This arm holds the nozzle of a bench filler out over the bottle. It slides on an upright post and is set by hand. Measure from the post's axis.

- Post: 14.96 mm diameter, with a flat 6.5 mm from its axis that faces away from the nozzle.
- Nozzle: a 14.96 mm shank dropped in from above. It reaches 15 mm below the arm's top and lifts out for washing.
- Both are locked by bought star knobs with M5 studs, 20 mm long.
- Bottles up to 120 mm across stand under the nozzle. A clamp lever beside the post sticks out 57 mm towards them.
- Behind the post, the machine's wall is 45 mm away.
- When its knob is eased, the arm must not fall.
- 15 N may press on the nozzle.
- Light weight counts; 300 needed a year.

Half a bottle plus the lever is 60 + 57 = 117 mm. A reach of 158 mm leaves 41 mm for a hand.

The arm is a 24 mm round bar of 6061, 195 mm long, anodised: about 0.2 kg. The diameter suits the nozzle. The locking screw enters on the centre line, 12 mm below the top, and so still meets the 15 mm of shank.

Two 15 mm cross bores are reamed in one set-up, so that the nozzle hangs parallel to the post. With 0.04 mm play over 24 mm, the nozzle end can droop 0.04/24 × 158 = 0.26 mm.

The ends are tapped M5 along the axis into the bores. With 18.5 mm beyond each bore's centre, 11 mm of thread remains, over two diameters.

Two grooves in the post's bore, 17.4 mm across, take O-rings of 1.5 mm cord. Squeezed by 0.28 mm, they drag on the post and hold the arm up.

The part in OpenSCAD (millimetres):

```openscad
// Arm, drawn along Z: the post's axis is X, upright in use, and the nozzle's bore is at z = 158.

$fn = 96;

POST_BORE = 15;
POST_EDGE = 1;
DRAG_GROOVE_D = 17.4;
DRAG_GROOVE_W = 2;
ARM_RINGS = [-4.5, 4.5];
ARM_D = 24;
ARM_REACH = 158;
ARM_END = 18.5;

eps = 0.01;

module arm_body() {
    r = ARM_D / 2;
    bottom = -ARM_END;
    top = ARM_REACH + ARM_END;

    rotate_extrude()
        polygon([
            [0, bottom],
            [r - POST_EDGE, bottom],
            [r, bottom + POST_EDGE],
            [r, top - POST_EDGE],
            [r - POST_EDGE, top],
            [0, top]
        ]);
}

module post_bores() {
    for (z = [0, ARM_REACH])
        translate([0, 0, z])
            rotate([0, 90, 0])
                cylinder(d = POST_BORE, h = ARM_D + 2, center = true);
}

module drag_grooves() {
    for (x = ARM_RINGS)
        translate([x, 0, 0])
            rotate([0, 90, 0])
                cylinder(d = DRAG_GROOVE_D, h = DRAG_GROOVE_W, center = true);
}

module end_holes() {
    for (z = [-ARM_END - eps, ARM_REACH])
        translate([0, 0, z])
            cylinder(d = 5, h = ARM_END + eps);
}

difference() {
    arm_body();
    post_bores();
    drag_grooves();
    end_holes();
}
```
